This door closes the battery bay in the belly of a driving toy; 150,000 are needed a year. Measure back from the door screw's axis, across from the centre line, and up from the floor.
- At its roof, 27.5 mm up, the bay runs from 5.5 to 66.6 mm back and 26.85 mm to each side. Its walls lean out 0.6° downward.
- Four AA cells lie across it, 13, 27.8, 42.6 and 57.4 mm back. Their axes are 20 mm up and they are at most 14.5 mm thick. They weigh 92 g together and must not rattle. A contact spring presses on the end of each with about 6 N. A ribbon 5 mm wide, which pulls the cells out, runs under the last three, its middle 3.5 mm to the right of the centre line.
- In the bay's rear wall, two slots 6.6 mm wide and 3.2 mm deep lie 15 mm to each side, with floors at 14.1 mm. Between them, on the centre line, a rib of the belly comes down to 12.75 mm and stops the door from being pushed in.
- Round the screw, the belly offers a seat at 11.4 mm, in a recess 9.4 mm wide.
- The screw is M2.5 x 8 with 3 mm of thread, a 1.8 mm neck and a 4.8 mm head. It must stay in the door.
- The outside continues the belly's curve and takes a 37 x 25 mm label.

The door must hold four cells quietly and keep its own screw. Moulded ABS gives the curved skin, ribs and tabs in one piece.

The skin is 1.6 mm thick and stands about 0.2 mm clear of the bay all round. Two tabs, 5.4 mm wide and 1.4 mm thick, hook into the rear slots, so one screw in a front lug is enough. The lug is 9 mm wide and leaves 1.3 mm under the screw's head, which is sunk in a 5.3 mm recess.

The screw's hole is 2.2 mm. The M2.5 thread cuts its way through once, and then the screw hangs by its neck and can't fall out.

Five lengthwise ribs stiffen the skin. They end at 12.7 mm, just under the thickest cell at 20 - 7.25 = 12.75 mm. A thinner cell has play there, but its contact spring's 6 N holds it still by friction: about 0.2 x 6 = 1.2 N at each end, against its own weight of 0.23 N. The ribbon passes between two of the ribs. Toward the rear the belly's curve rises into the last cell's place, so a round groove is cut there. It thins the skin to about 0.8 mm at the door's side edges; if that gives, the ribs, 0.05 mm lower, take the cell. The label lies in a recess 38 x 26 mm and 0.25 mm deep.

The part in CadQuery (millimetres):

```python
"""Battery door. x runs back from the toy's nose, with the door screw's axis at x = 127; y runs to the right from the centre line, and z up from the floor."""

import math
import cadquery as cq


def polar(start, length, angle):
    return start[0] + length * math.cos(math.radians(angle)), start[1] + length * math.sin(math.radians(angle))


def bearing(start, end):
    return math.degrees(math.atan2(end[1] - start[1], end[0] - start[0]))


def ease(x, start, end):
    """Rises smoothly from 0 at start to 1 at end."""
    return (1 - math.cos(math.pi * min(max((x - start) / (end - start), 0), 1))) / 2


WALL = 1.6
DRAFT = 0.6
SCREW_RECESS = 5.3
TRUNK = [(5, 0, 41, 41, 2, 2), (11, 17, 27, 48, 2.1, 2), (23, 27.5, 17, 56, 2.2, 2), (44, 33, 12, 66, 2.2, 2), (64, 33, 16, 74, 2.1, 2), (84, 31.5, 22, 80, 2, 2.1),
         (102, 32.5, 14, 81, 2.5, 2.2), (118, 38.5, 9, 75, 2.8, 2.4), (135, 42, 8, 79, 3, 2.5), (156, 43.5, 7.5, 84, 3, 2.5), (179, 41.5, 8, 79, 3, 2.5),
         (200, 34, 12, 65.5, 2.8, 2.5), (213, 24.5, 19, 50.5, 2.5, 2.4), (221, 0, 34, 34, 2.2, 2.2)]
SEAM_JAW = 41
SEAM_BODY = 34
NECK = (88, 50)
CELL_D = 14.3
CELL_Z = 20
CELLS = [140 + 14.8 * k for k in range(4)]
BOX_X = (132.5, 193.6)
BOX_SIDE = 26.85
DOOR_SCREW, DOOR_SEAT, DOOR_TABS, DOOR_TAB_Z, DOOR_RIB_TOP = (127, 0), 11.4, 15, 14.2, 12.7
DOOR_LUG = 9
DOOR_BLEND = 2.5
DOOR_LABEL, DOOR_LABEL_WIDE, DOOR_LABEL_DEEP = (146, 184), 26, 0.25
DOOR_HOLE = 2.2
DOOR_HEAD = DOOR_SEAT - 1.3


def outline(corners, level, grow=0.0):
    """Lines and arcs anticlockwise round corners (a, b, radius of an arc about that centre); a negative radius is a hollow corner."""
    corners = [((a, b), r + grow) for a, b, r in corners]
    pairs = list(zip(corners, corners[1:] + corners[:1]))
    normals = [bearing(p, q) - math.degrees(math.acos((r - s) / math.dist(p, q))) for (p, r), (q, s) in pairs]
    path = cq.Workplane("XY", origin=(0, 0, level)).moveTo(*polar(*corners[0], normals[-1]))
    for k, ((p, r), (q, s)) in enumerate(pairs):
        come, go = normals[k - 1], normals[k]
        sweep = (go - come) % 360 if r > 0 else -((come - go) % 360)
        path = path.threePointArc(polar(p, r, come + sweep / 2), polar(p, r, go)).lineTo(*polar(q, s, go))
    return path.close().val()


def prism(corners, root, tip, draft=DRAFT, grow=0.0):
    """A rib or pad that tapers from its root, or a pocket that tapers from its mouth."""
    shrink = abs(tip - root) * math.tan(math.radians(draft))
    return cq.Solid.makeLoft([outline(corners, root, grow), outline(corners, tip, grow - shrink)], True)


def rect(a, b, r=0.4):
    (a0, a1), (b0, b1) = sorted(a), sorted(b)
    return [(a0 + r, b0 + r, r), (a1 - r, b0 + r, r), (a1 - r, b1 - r, r), (a0 + r, b1 - r, r)]


def about(centre, size):
    return centre - size / 2, centre + size / 2


def bar(start, end, wide):
    return [(*start, wide / 2), (*end, wide / 2)]


def through(knots, values):
    """The natural cubic spline through the values, as a function."""
    n, steps = len(knots), [b - a for a, b in zip(knots, knots[1:])]
    rates = [(b - a) / h for a, b, h in zip(values, values[1:], steps)]
    bends = [0.0] * n
    for _ in range(40):
        for i in range(1, n - 1):
            bends[i] = (6 * (rates[i] - rates[i - 1]) - steps[i - 1] * bends[i - 1] - steps[i] * bends[i + 1]) / (2 * (steps[i - 1] + steps[i]))

    def value(u):
        i = min(max(sum(knot <= u for knot in knots) - 1, 0), n - 2)
        h, t = steps[i], (u - knots[i]) / steps[i]
        return values[i] + t * h * rates[i] + h * h / 6 * (((1 - t) ** 3 - 1 + t) * bends[i] + (t**3 - t) * bends[i + 1])

    return value


def seam(x):
    """Height of the belly's rim: level along the jaw, up to the neck, down to the hips."""
    return SEAM_JAW + (NECK[1] - SEAM_JAW) * ease(x, 42, 82) - (NECK[1] - SEAM_BODY) * ease(x, NECK[0], 124)


def superellipse(angle, fullness):
    c, s = math.cos(angle), math.sin(angle)
    r = (abs(c) ** fullness + abs(s) ** fullness) ** (-1 / fullness)
    return r * c, r * s


def surface(rows):
    """A point on the lower half of a body: u runs from end to end, t round the section, both from 0 to pi."""
    x0, x1 = rows[0][0], rows[-1][0]
    knots = [math.acos(1 - 2 * (row[0] - x0) / (x1 - x0)) for row in rows]
    columns = [through(knots, column) for column in list(zip(*rows))[1:]]

    def point(u, t):
        x = x0 + (x1 - x0) * (1 - math.cos(u)) / 2
        width, bottom, _, full_below, _ = (column(u) for column in columns)
        mid = seam(x)
        across, up = superellipse(-t, full_below)
        return cq.Vector(x, width * across * (1 - 0.022 * abs(up)), mid + (mid - bottom) * up)  # leaning in from the parting

    return point


def section(points):
    return cq.Wire.assembleEdges([cq.Edge.makeSpline(points, parameters=list(range(len(points)))), cq.Edge.makeLine(points[-1], points[0])])


def belly_skin(inset, stations=40):
    """Lower half of the smooth body, lofted through its rows. inset: so far under the outer surface."""
    point = surface(TRUNK)
    first, last = 0.05, math.pi - 0.05
    beyond = cq.Vector(0, 0, 0.5 + inset / 2)
    wires = []
    for i in range(stations):
        u, points = first + (last - first) * i / (stations - 1), []
        for k in range(17):
            t = math.pi * k / 16
            near = min(max(t, 0.01), math.pi - 0.01)
            normal = (point(u, near + 0.005) - point(u, near - 0.005)).cross(point(u + 0.005, near) - point(u - 0.005, near)).normalized()
            points.append(point(u, t) + normal * inset + beyond * (1 - math.sin(t)))
        if i in (0, stations - 1):
            points = [cq.Vector(points[4].x, p.y, p.z) for p in points]
        wires.append(section(points))
    return cq.Solid.makeLoft(wires)


def door_lug():
    """Corners of the lug at the door's front edge, which blends into it."""
    x, y = BOX_X[0] + 0.15 - DOOR_BLEND, DOOR_LUG / 2 + DOOR_BLEND
    return [(*DOOR_SCREW, DOOR_LUG / 2), (x, -y, -DOOR_BLEND), (BOX_X[0] + 1, -y - 0.6, 0.4), (BOX_X[0] + 1, y + 0.6, 0.4), (x, y, -DOOR_BLEND)]


def door_outline():
    panel = prism(rect(BOX_X, about(0, 2 * BOX_SIDE), 0.6), 20, 0, -DRAFT, -0.15)
    return cq.Workplane(obj=panel).union(cq.Workplane(obj=prism(door_lug(), 20, 0, -DRAFT)))


def make_battery_door():
    room = cq.Workplane(obj=belly_skin(WALL))
    for y in (-19, -7, 0, 7, 19):
        room = room.cut(prism(rect((BOX_X[0] + 1.5, BOX_X[1] + 1), about(y, 1.2)), 5, DOOR_RIB_TOP))
    room = room.cut(prism(bar(DOOR_SCREW, (BOX_X[0] - 1, 0), 12), 5, DOOR_SEAT))
    for y in (-DOOR_TABS, DOOR_TABS):
        room = room.cut(prism(rect((BOX_X[1] - 1.8, BOX_X[1] + 1), about(y, 6)), 5, DOOR_TAB_Z + 1.2))

    tabs = (
        cq.Workplane("XY", origin=(BOX_X[1] + 0.45, 0, DOOR_TAB_Z))
        .pushPoints([(0, -DOOR_TABS), (0, DOOR_TABS)])
        .rect(3.9, 5.4)
        .extrude(1.4)
        .edges("|Z")
        .fillet(0.4)
    )
    screw = cq.Workplane("XY", origin=(*DOOR_SCREW, 0))
    cell = cq.Workplane("XZ", origin=(CELLS[-1], 0, CELL_Z)).circle((CELL_D + 0.2) / 2).extrude(30, both=True)
    # the label's recess
    label = (
        cq.Workplane("XY", origin=(sum(DOOR_LABEL) / 2, 0, 0))
        .rect(DOOR_LABEL[1] - DOOR_LABEL[0], DOOR_LABEL_WIDE)
        .extrude(12)
        .edges("|Z")
        .fillet(1)
        .cut(belly_skin(DOOR_LABEL_DEEP))
    )
    return (
        cq.Workplane(obj=belly_skin(0))
        .cut(room)
        .intersect(door_outline())
        .union(tabs)
        .cut(screw.circle(DOOR_HOLE / 2).extrude(20))
        .cut(screw.circle(SCREW_RECESS / 2).extrude(DOOR_HEAD))
        .cut(cell)
        .cut(label)
    )


result = make_battery_door()
```
